- Two of these shave ice from the face of a disc that turns at 1,400 rpm; 60,000 are needed a year.
- Datum: the cutting edge, which lies along a radius of the disc; distances in mm from the axis and back from the edge.
- Bed: slopes back at 30° to the disc's face, with the edge 0.8 proud of it.
- Fixing: M4 threads 22 and 34 from the axis, both 18 back. The edge's height must be adjustable.
- Room: the disc's radius is 53. Inside 13.5 from the axis a wall stands 7.1 back from the edge; further out there is 28.
- The edges should sweep as near to the centre as they can, so that no core of ice is left.
- Load: ice is pressed on both with 106 N in all; hard lumps strike the edge.
- Wet all day, food contact.

A wet edge that meets lumps of ice needs a stainless steel that hardens, so it is 420 at 50 to 55 HRC. The blank is 1.5 mm thick, pierced and blanked in one stroke, hardened, and then ground.

The bevel is 22°. On a 30° bed that leaves 8° of clearance behind the edge, so the blade cuts and doesn't rub.

The outline is 52 mm long, from 0.5 to 52.5 mm off the axis. Its inner 15 mm is a nose only 6.5 mm deep, which fits in front of the wall near the axis. The rest is 24 mm deep to take the screws, with the outer corner cut off to stay inside the disc.

The holes are slots of 7 × 4.5 mm, square to the edge: sliding the blade along its sloping bed changes the edge's height. Corners are rounded by 0.8 mm.

CAD program (CadQuery, mm):

```python
"""Blade."""

from math import radians, tan
import cadquery as cq

DISC_R = 53
BLADE_T = 1.5
BLADE_W = 24
BLADE_NOSE = 6.5
BLADE_IN = 15.5
BEVEL = 22
BLADE_OUTLINE = [(0.5 - DISC_R, 0), (-0.5, 0), (-0.5, BLADE_NOSE), (-BLADE_IN, BLADE_NOSE), (-BLADE_IN, BLADE_W), (-40, BLADE_W)]  # from the axis, back from the edge; the nose reaches over the hub
BLADE_HOLES = [(-22, 18), (-34, 18)]
BLADE_SLOT = (7, 4.5)
BLADE_R = 0.8


def slope(angle):
    return tan(radians(angle))


blade = (
    cq.Workplane("XY")
    .polyline(BLADE_OUTLINE)
    .close()
    .extrude(BLADE_T)
    .edges("|Z")
    .fillet(BLADE_R)
    .faces(">Z")
    .workplane(origin=(0, 0, 0))
    .pushPoints(BLADE_HOLES)
    .slot2D(*BLADE_SLOT, angle=90)
    .cutThruAll()
)

# the waste above the bevel, along the cutting edge
run = BLADE_T / slope(BEVEL)
bevel = (
    cq.Workplane("YZ")
    .polyline([(-run, -BLADE_T), (2 * run, 2 * BLADE_T), (-run, 2 * BLADE_T)])
    .close()
    .extrude(-DISC_R)
)

result = blade.cut(bevel)
```
